- Keeps spray and hose water off the power electronics in a drone's tail.
- Datum: the frame's centre; heights are above its lower plate.
- Below: a tray with a wall 28 mm high, whose rim turns at (110, 331) and (138, 301), rounded there by 25 and 55 mm, and ends at (164, 236) mm, across and back, on both sides. Its top 5 mm carries foam tape 3 mm thick.
- In front: the upper plate, 61.5 mm high, with a foam strip 6 mm wide and 5 thick to close on. The plate ends 234 mm back, but 225 mm back from 167 mm across outward. On it, under the cover's rim, lies an M5 screw head 2.75 mm high at (173, 201), on both sides.
- Between the plates: a foam block in each corner, whose outer face runs from (166, 238) to (170, 229) and meets the skirt.
- M4 screws come up from below at (95, 296), seat 56 mm high, and at (118, 205), seat 61.5 mm high, on both sides.
- Room: the battery's plug ends 189 mm back. Leads rise to 56 mm.
- It comes off for service. Sun, knocks; 600 a year.

A deep shell with built-in screw posts is a job for injection moulding; a thermoformed one would need the posts added. ASA stands the sun.

The shell is 2.2 mm thick, about 345 mm wide and 141 long, with 2 degrees of draft. Its skirt stands 1.8 mm outside the tray's wall and so squeezes the 3 mm tape. It comes down to 3 mm at the sides and to 24 at the back, which still covers most of the tape. Over the upper plate the rim stops 3.5 mm up and presses the 5 mm foam by 30%.

The roof is flat at 106 mm and slopes away at back and sides, so water runs off. Outer edges have a radius of at least 10 mm.

Four bosses hang from the roof to the screw seats. They are 9.4 mm across at the foot and widen upward to release, with holes for heat-set M4 inserts, since threads in plastic would wear with repeated service.

CAD program (build123d, mm):

```python
"""Tail cover. The origin is the frame's centre, on the lower plate's upper face; the cover's back end points to -Y.
It shares its lines with the craft's nose cover, hence the names."""

import functools
import math
from build123d import *

ARM_Z = 474                      # height of the arms' axes
FRAME_H, PLATE_T = 60, 1.5
KEEL, DECK = ARM_Z - FRAME_H / 2, ARM_Z + FRAME_H / 2 + PLATE_T      # upper faces of the two plates
COVER_WALL, COVER_DRAFT, COVER_EDGE = 2.2, 2, 10
NOSE_Y, NOSE_BACK, TAIL_BACK, SKIRT_END = -336, -146, -192, -229
COVER_PLAN = [(112, NOSE_Y, 30), (142, -304, 60), (175, SKIRT_END + 6, 30)]
SKIRT_LOW, SKIRT_HIGH, SKIRT_RAMP, COVER_RIM = 3, 24, (-318, -290), DECK - KEEL + 3.5
ROOF = [[(62, NOSE_Y, 72), (115, NOSE_Y, 66), (62, -236, 124)], [(62, -236, 124), (172, -236, 92), (62, -145, 124)], [(122, -326, 66), (176, -225, 76), (146, -250, 98)]]
RIDGE = [[(0, NOSE_Y, 107), (43, NOSE_Y, 107), (43, -237, 156)], [(0, -237, 156), (43, -237, 156), (43, -145, 153)],
         [(64, NOSE_Y, 72), (44, NOSE_Y, 107), (44, -237, 156)], [(44, -237, 156), (52, -145, 156), (64, -237, 121)]]
TAIL_ROOF = 106
PANEL_W, PANEL_TOP, PANEL_R = 90, 93, 14
POST_H = 56
COVER_POSTS = [(-95, -296), (95, -296)]
COVER_BOSSES = [(-118, -205), (118, -205)]
X = Vector(1, 0, 0)
Z = Vector(0, 0, 1)
CUT = Mode.SUBTRACT


def sin(a):
    return math.sin(math.radians(a))


def cos(a):
    return math.cos(math.radians(a))


def tan(a):
    return math.tan(math.radians(a))


def both_sides(points):
    """A half outline at +x, and its mirror image."""
    return [*points, *((-p[0], *p[1:]) for p in reversed(points))]


def rounded_path(points, closed=True):
    """Lines and arcs through (place, corner radius) pairs."""
    spots = []
    for k, (p, r) in enumerate(points):
        if r and (closed or 0 < k < len(points) - 1):
            a, b = (points[k - 1][0] - p).normalized(), (points[(k + 1) % len(points)][0] - p).normalized()
            half = a.get_angle(b) / 2
            spots.append((p + a * (r / tan(half)), p + (a + b).normalized() * (r / sin(half) - r), p + b * (r / tan(half))))
        else:
            spots.append((p,))
    edges = []
    for k, spot in enumerate(spots):
        if len(spot) == 3:
            edges.append(Edge.make_three_point_arc(*spot))
        if (closed or k < len(spots) - 1) and (spot[-1] - spots[(k + 1) % len(spots)][0]).length > 1e-6:
            edges.append(Edge.make_line(spot[-1], spots[(k + 1) % len(spots)][0]))
    return Wire(edges)


def outline(points, plane=Plane.XY, inset=0):
    """A face from corners (x, y) or (x, y, radius), facing the way of its plane; inset moves all its sides in."""
    if sum(p[0] * q[1] - q[0] * p[1] for p, q in zip(points, [*points[1:], points[0]])) < 0:
        points = points[::-1]
    spots, corners = [Vector(p[0], p[1]) for p in points], []
    for k, p in enumerate(points):
        a, b = Z.cross(spots[k] - spots[k - 1]).normalized(), Z.cross(spots[(k + 1) % len(spots)] - spots[k]).normalized()
        r = max(p[2] - inset * math.copysign(1, a.cross(b).Z), 0.5) if len(p) > 2 and p[2] else 0
        corners.append((spots[k] + (a + b) * (inset / (1 + a.dot(b))), r))
    face = Face(rounded_path(corners))
    return plane.location * (face if face.normal_at().Z > 0 else -face)


def oblong(w, h, r=0, x=0, y=0):
    return [(x + i * w / 2, y + j * h / 2, r) for i, j in ((-1, -1), (1, -1), (1, 1), (-1, 1))]


def rod(a, b, d, d_end=None):
    a, b = Vector(a), Vector(b)
    plane = Plane(a, z_dir=b - a)
    return Solid.make_cylinder(d / 2, (b - a).length, plane) if d_end in (None, d) else Solid.make_cone(d / 2, d_end / 2, (b - a).length, plane)


def slice_off(facets, inset):
    """Cuts the piece that is being built down to each facet (three points at +x) and its mirror image."""
    for points in facets:
        for side in (1, -1):
            a, b, c = (Vector(side * x, y, z) for x, y, z in points)
            normal = (b - a).cross(c - a).normalized()
            normal *= math.copysign(1, normal.Z)
            if side > 0 or abs(normal.X) > 1e-6:
                split(bisect_by=Plane(a - normal * inset, z_dir=normal), keep=Keep.BOTTOM)


def cover_plan(back):
    return both_sides([*COVER_PLAN, (COVER_PLAN[-1][0] - (back - SKIRT_END) * tan(4), back, 0)])


@functools.cache
def cover_body(nose, inset=0.0):
    """The outside of the nose or tail cover, or with inset the room in it: a faceted core, grown by the radius of its edges."""
    back, floor = NOSE_BACK if nose else TAIL_BACK, Plane.XY.offset(-2)
    with BuildPart() as wings:
        extrude(outline(cover_plan(back), floor, COVER_EDGE), 135, taper=COVER_DRAFT)
        slice_off(ROOF if nose else [*ROOF[:2], [(0, 0, TAIL_ROOF), (1, 0, TAIL_ROOF), (0, 1, TAIL_ROOF)]], COVER_EDGE)
        offset(amount=COVER_EDGE - inset, kind=Kind.ARC)
    if not nose:
        return wings.part
    with BuildPart() as ridge:
        extrude(outline(oblong(200, back - 0.5 - NOSE_Y, y=(back - 0.5 + NOSE_Y) / 2), floor, COVER_EDGE), 170, taper=COVER_DRAFT)
        slice_off(RIDGE, COVER_EDGE)
        split(bisect_by=Plane.XY.offset(48))
        offset(amount=COVER_EDGE - inset, kind=Kind.ARC)
    with BuildPart() as whole:
        add([wings.part, ridge.part])
        valleys = [e for e in whole.edges() if e.length > 60 and 55 < abs(e.center().X) < 70 and 90 < e.center().Z < 126]
        fillet([e for e in valleys if e.is_interior], 8 + inset)
    return whole.part


def under_cover():
    """All that lies under the cover's rim: high at the back end, low along the sides, and up over the upper plate."""
    rim = [(-400, SKIRT_HIGH), (SKIRT_RAMP[0], SKIRT_HIGH, 30), (SKIRT_RAMP[1], SKIRT_LOW, 30), (SKIRT_END, SKIRT_LOW), (SKIRT_END + 3, COVER_RIM), (-80, COVER_RIM), (-80, -60), (-400, -60)]
    return Solid.extrude(outline(rim, Plane.YZ.offset(-240)), X * 480)


COVER_FRONT = Plane((0, NOSE_Y, -2), x_dir=X, z_dir=(0, -cos(COVER_DRAFT), sin(COVER_DRAFT)))


def panel_outline(grow, depth, low=SKIRT_HIGH + 2):
    x, top = PANEL_W / 2 + grow, PANEL_TOP + 2 + grow
    return outline(both_sides([(x + 1 - (low - SKIRT_HIGH) / 70, low), (x, top, PANEL_R + grow)]), COVER_FRONT.offset(-depth))


COVER_SPOTS = [*((x, y, POST_H) for x, y in COVER_POSTS), *((x, y, DECK - KEEL) for x, y in COVER_BOSSES)]
nose = False

def roof(x, y):
    return min(p.Z for p, _ in cover_body(nose, COVER_WALL).find_intersection_points(Axis((x, y, 0), Z)) if p.Z > POST_H)
with BuildPart() as bosses:
    add([rod((x, y, z), (x, y, 140), 9.4, 11) for x, y, z in COVER_SPOTS])
    add(cover_body(nose, COVER_WALL / 2), mode=Mode.INTERSECT)
with BuildPart() as shell:
    add(cover_body(nose))
    add(cover_body(nose, COVER_WALL), mode=CUT)
    add(under_cover(), mode=CUT)
    if nose:
        extrude(panel_outline(0, 5, 10), 8, mode=CUT)
    add(bosses.part)
    for x, y, z in COVER_SPOTS:      # for heat-set inserts
        add([rod((x, y, z), (x, y, z + 6), 5), rod((x, y, z + 6), (x, y, roof(x, y) - 1.2), 4.9, 4.2)], mode=CUT)

result = shell.part
```
